At one end of an indexing table's housing, a small lobe turns in an open bore and trips a switch. Hands and chips must be kept out. Datum: the lobe's axis, on the housing's end face.
- The bore is 71.4 mm wide at its mouth. The lobe turns at 50 rpm, 25 mm in radius, and ends 2 mm inside the face.
- The flat face reaches 45 mm to each side and 47 mm above the axis, and goes on well below it.
- Three M6 threads, 10 mm deep, lie on an 80 mm circle, one straight above the axis.
- A hand's push of 100 N may not bring the part near the lobe.
- The bore is dry, as a shaft seal behind the lobe holds back the oil.
- It should come off for setting the switch, but only with a tool.
- 400 a year. The housing round it is painted.

Nothing here has to hold oil or pressure, so a flat sheet is enough, without a gasket. Laser cutting needs no tool of its own, which suits 400 a year. DC01 steel is cheap and takes the housing's paint; the edges are deburred first.

The sheet is 89 x 92 mm with 4 mm corners. That keeps it just inside the flat face, so no edge overhangs to catch a sleeve, and it overlaps the bore by more than 8 mm all round.

At 1.5 mm thick, a push of 100 N in the middle bends it by about 0.55 × 100 × 35.7² / (206,000 × 1.5³) = 0.1 mm. The lobe is 2 mm away.

Three 6.6 mm holes take M6 socket screws, so a key is needed to open it.

The part in CadQuery (millimetres):

```python
"""Sensor cover."""

import math
import cadquery as cq

CLEARANCE = {5: 5.5, 6: 6.6, 8: 9}
SENSOR_COVER = (89, 92)
SENSOR_COVER_R = 4
SENSOR_COVER_T = 1.5
SENSOR_COVER_CIRCLE = 80


def polar(r, angle):
    return r * math.cos(math.radians(angle)), r * math.sin(math.radians(angle))


def circle_of(d, count, start=0):
    return [polar(d / 2, start + 360 * k / count) for k in range(count)]


SENSOR_SCREWS = circle_of(SENSOR_COVER_CIRCLE, 3, 90)

result = (
    cq.Workplane("XY")
    .rect(*SENSOR_COVER)
    .extrude(SENSOR_COVER_T)
    .edges("|Z")
    .fillet(SENSOR_COVER_R)
    .faces(">Z")
    .workplane(origin=(0, 0, SENSOR_COVER_T))
    .pushPoints(SENSOR_SCREWS)
    .hole(CLEARANCE[6])
)
```
